- Covers one side of a motor pod on a drone's arm, to keep rain off the leads and smooth the air. A second cover closes the other side at the middle plane.
- Datum: x outward along the arm, z along the motors' axis, y sideways from the middle plane.
- Motor mount: 58 wide (y ±29), 64 high, from well inboard to x 75. It has M3 threads in its flank at x -42, z ±23.
- Two motors stand on it, one up and one down. Their spinning rings are 114 mm across, between 60 and 102 from the arm's axis, and need 4 mm of air.
- A lead connector lies beside the mount from x -72 to -42, y 46 to 54, z ±11.5. Its three 4 mm leads run inboard at y 50, within z ±9.5.
- The motors' 4 mm plates lie on the mount's top and bottom and reach inboard to x -75. The motor controller, on the mount's flank, begins at x -80. The cover's inboard wall stands between them.
- Strong rotor wash; the motors must breathe.
- 16,000 a year.

The cover carries air loads only, so it is a 2 mm shell, moulded in PC-ABS and gated at the nose. It opens toward the middle plane and widens that way, so it leaves the mould sideways.

It spans 160 mm along the motors' axis and is open at both ends. The motors stand out through these openings and draw air there. At the ends the inside is still about 62 mm from the axis, which leaves about 5 mm round the spinning rings.

A window in the inboard wall fits round the mount with 1 mm to spare at the side. It steps out to y 54 for the connector's leads, which it clears by 2 mm. A step to y 58 would pass the wall's corner and cut into the sloping side, where the skin would thin from 2 mm to nothing over about 6 mm. Such a knife edge does not fill cleanly and chips, so the step ends within the wall.

Two wells lead the M3 screws in to the mount's flank, where a 2 mm floor is clamped. The screws can then be 8 mm long, although the shell stands up to 72 mm out.

CAD program (CadQuery, mm):

```python
"""Pod cover."""

import math
import cadquery as cq

MOUNT_W = 58
COWL_WALL, COWL_SCREWS = 2, [(-42, -23), (-42, 23)]
COWL_ROWS = [(0, 88, 22, 72, 76, 58, 78), (42, 84, 22, 70, 74, 52, 78), (80, 69, 20, 64, 52, 40, 64)]  # height, nose, half its flat, half width, rear corner x and y, back
CLEAR = {3: 3.4, 4: 4.5, 5: 5.5, 6: 6.6, 8: 9, 10: 11}


def tan(degrees):
    return math.tan(math.radians(degrees))


def posts(spots, d, start, stop, draft=0):
    """Round bosses or holes from start down to stop along Y; with draft they narrow toward stop."""
    return cq.Workplane("XZ", origin=(0, start, 0)).pushPoints(spots).circle(d / 2).extrude(start - stop, taper=draft)


def cowl_section(row, sign, inset):
    z, nose, flat, half, corner_x, corner_y, back = row
    heel, toe, ridge, widest, corner = (
        cq.Vector(x, y, sign * z)
        for x, y in [
            (inset - back, 0),
            (nose - inset, 0),
            (nose - 2.5 - inset, flat - inset * 0.3),
            (0, half - inset),
            (inset * 0.9 - corner_x, corner_y - inset * 0.8),
        ]
    )
    return cq.Wire.assembleEdges([
        cq.Edge.makeLine(heel, toe),
        cq.Edge.makeLine(toe, ridge),
        cq.Edge.makeTangentArc(widest, cq.Vector(1, 0, 0), ridge),
        cq.Edge.makeTangentArc(widest, cq.Vector(-1, 0, 0), corner),
        cq.Edge.makeTangentArc(heel, cq.Vector(tan(1.2), 1, 0), corner),
    ])


def cowl_body(inset):
    sections = [cowl_section(row, -1, inset) for row in COWL_ROWS[:0:-1]] + [cowl_section(row, 1, inset) for row in COWL_ROWS]
    return cq.Workplane(obj=cq.Solid.makeLoft(sections, True))


COWL_WINDOW = [(-1, -33.6), (30, -32.5), (30, -14), (54, -13), (54, 13), (30, 14), (30, 32.5), (-1, 33.6)]  # for the mount and the phase leads

cavity = cowl_body(COWL_WALL).cut(posts(COWL_SCREWS, 12.6, 80, MOUNT_W / 2, 1))
land = cq.Workplane("XY").box(1, 1.4, 4, centered=(False, False, True)).translate((COWL_ROWS[0][1] - 1, 0, 0))
window = cq.Workplane("YZ", origin=(-62, 0, 0)).polyline(COWL_WINDOW).close().extrude(-28)

cover = (
    cowl_body(0)
    .cut(cavity)
    .cut(posts(COWL_SCREWS, 9, 80, MOUNT_W / 2 + COWL_WALL, 1))  # screw wells
    .cut(posts(COWL_SCREWS, CLEAR[3], MOUNT_W / 2 + COWL_WALL, MOUNT_W / 2))
    .union(land)  # land of the gate
    .cut(window)
)

result = cover
```
